The turret of a hand punch must click into six positions. Design the spring that locates it, mounted outside a 2 mm thick cheek.

Datum: the point where it acts, on the cheek's outer face, 12.2 mm from the turret's axis; x runs along the tangent, y away from that axis. There the hub face carries radial V grooves with 35° flanks, 3.3 mm wide, with a 1 mm root radius. The face lies 2 to 2.4 mm below the datum, depending on play. The cheek's window is 4.1 mm wide, from x = −3.8 to 6.2. A 3.3 mm hole for a 3.2 mm blind rivet is at (35.5, −0.6).

Stay clear of the axle's rim, 17.5 mm across at (0, −12.2), and of a 10 mm rivet head at (54.2, −2.7). Turning should take 0.1 to 0.4 N m. Damp hands touch it. 100,000 a year.

With one rivet and a window given, a flat leaf with a bent nose is the simplest detent. It is 0.8 mm C67S strip, stamped and bent soft, then hardened, tempered, blackened and oiled, as blackening alone hardly keeps rust off under damp hands.

The nose has a 2 mm outer radius, larger than the groove's root, so it wedges on both flanks without play. Its 3.8 mm tongue fits the 4.1 mm window, which stops the leaf swinging about its rivet. Behind that the blade widens to about 12 mm and passes clear of the axle's rim.

The nose must still press when the hub lies deepest. It is made deep enough for the blade to stand 1.6° off the cheek even then. The blade is drawn at 1°, and is bent 2.5° further toward the hub when free. That is 1.3 + 0.3 = 1.6 mm of deflection at about 6.8 N/mm, or 11 N. With the hub in mid-play the force runs from about 12 to 17 N during a click. The turning effort is about 14.5 N × tan (35° + 7° friction) × 12.2 mm = 0.16 N m, to be tested.

The model, in FreeCAD:

```python
"""Leaf spring."""

from math import cos, dist, radians, sin, tan

import FreeCAD as App
import Part
from FreeCAD import Vector


def polar(length, angle, start=(0, 0)):
    """The point of the side view that lies length from start, at angle."""
    return start[0] + length * cos(radians(angle)), start[1] + length * sin(radians(angle))


SHEET = 2
PLAY = 0.4  # between the plates and what turns in them
HUB_W = 13
NOSE_DEPTH = 0.7
HEAD_W = HUB_W + PLAY + 2 * SHEET
LEAF_T, LEAF_BEND_R, NOSE_SLOPE, NOSE_TAIL = 0.8, 1.2, 50, 1
LEAF_CREASE, CREASE_R, LEAF_RISE = 29, 100, 1  # the blade stands off the cheek, so it stays sprung over the hub's whole end play
NOSE_PRESS = 0.5  # the nose is drawn so far past its seat with the hub in mid-play; end play takes up 0.2 at most, the blade's lift the rest
NOSE_R = LEAF_BEND_R + LEAF_T
NOSE_DROP = LEAF_CREASE * sin(radians(LEAF_RISE)) + SHEET + PLAY / 2 + NOSE_DEPTH + NOSE_PRESS
NOSE_RAMP = (NOSE_DROP - (LEAF_BEND_R + NOSE_R) * (1 - cos(radians(NOSE_SLOPE)))) / sin(radians(NOSE_SLOPE))
NOSE_ROOT = (LEAF_BEND_R + NOSE_R) * sin(radians(NOSE_SLOPE)) + NOSE_RAMP * cos(radians(NOSE_SLOPE))
BLADE_L = LEAF_CREASE - NOSE_ROOT - (NOSE_DROP - NOSE_R + LEAF_T / 2) * tan(radians(LEAF_RISE))  # centres the nose in its groove
TONGUE_W, LEAF_CORNER_R, LEAF_TIP_R = 3.8, 2.5, 0.8
LEAF_BLADE = [(5.2, TONGUE_W / 2), (43, 6), (39.8, -7), (8.6, -6.4), (5.8, -TONGUE_W / 2)]
LEAF_HOLE = (35.5, -0.6)
WINDOW_FROM = -3.8
BLIND_HOLE = 3.3

# The strip with its V-shaped nose
crease = (LEAF_CREASE, LEAF_T / 2)
setback = (CREASE_R + LEAF_T / 2) * tan(radians(LEAF_RISE / 2))
bend_r = LEAF_BEND_R + LEAF_T / 2
rise = 180 - LEAF_RISE  # headings along the middle of the sheet, from the blade's end to the nose
ramp = rise + NOSE_SLOPE
tail = rise - NOSE_SLOPE

blade_end = polar(BLADE_L, rise, crease)
ramp_start = polar(2 * bend_r * sin(radians(NOSE_SLOPE / 2)), rise + NOSE_SLOPE / 2, blade_end)
ramp_end = polar(NOSE_RAMP, ramp, ramp_start)
tail_start = polar(2 * bend_r * sin(radians(NOSE_SLOPE)), rise, ramp_end)
middle = [
    ((LEAF_BLADE[1][0], LEAF_T / 2), 180),
    (polar(setback, 0, crease), 180),
    (polar(setback, rise, crease), rise),
    (blade_end, rise),
    (ramp_start, ramp),
    (ramp_end, ramp),
    (tail_start, tail),
    (polar(NOSE_TAIL, tail, tail_start), tail),
]
under = [polar(LEAF_T / 2, heading + 90, point) for point, heading in middle]
over = [polar(LEAF_T / 2, heading - 90, point) for point, heading in middle]


def to_3d(point):
    """A point of the side view, on the plane the strip is extruded from."""
    return Vector(point[0], -HEAD_W, point[1])


def line(start, end):
    """A straight edge of the side view."""
    return Part.LineSegment(to_3d(start), to_3d(end)).toShape()


def side(points):
    """The edges along one side of the sheet: lines, and arcs where the heading turns."""
    edges = []
    for i in range(len(points) - 1):
        start, end = points[i], points[i + 1]
        heading = middle[i][1]
        turn = middle[i + 1][1] - heading
        if turn == 0:
            edges.append(line(start, end))
        else:
            halfway = polar(dist(start, end) / 2 / cos(radians(turn / 4)), heading + turn / 4, start)
            edges.append(Part.Arc(to_3d(start), to_3d(halfway), to_3d(end)).toShape())
    return edges


profile = Part.Wire([
    *side(under),
    line(under[-1], over[-1]),
    *reversed(side(over)),
    line(over[0], under[0]),
])
strip = Part.Face(profile).extrude(Vector(0, 2 * HEAD_W, 0))

# Its outline
corners = [(WINDOW_FROM, TONGUE_W / 2), *LEAF_BLADE, (WINDOW_FROM, -TONGUE_W / 2)]
outline = Part.makePolygon([Vector(x, y, -HEAD_W) for x, y in corners + corners[:1]])
plan = Part.Face(outline).extrude(Vector(0, 0, 2 * HEAD_W))
plan = plan.makeFillet(LEAF_CORNER_R, [
    e for e in plan.Edges
    if abs(e.Length - 2 * HEAD_W) < 0.01
    and abs(e.CenterOfMass.z) < 0.01
    and e.CenterOfMass.x > LEAF_BLADE[0][0] + 0.1
])
hole = Part.makeCylinder(BLIND_HOLE / 2, 2 * HEAD_W, Vector(*LEAF_HOLE, -HEAD_W))

leaf = strip.common(plan).cut(hole)
tip_edges = [e for e in leaf.Edges if abs(e.Length - LEAF_T) < 0.01 and e.CenterOfMass.x < 0]
leaf = leaf.makeFillet(LEAF_TIP_R, tip_edges)

result = leaf
Part.show(result)
```
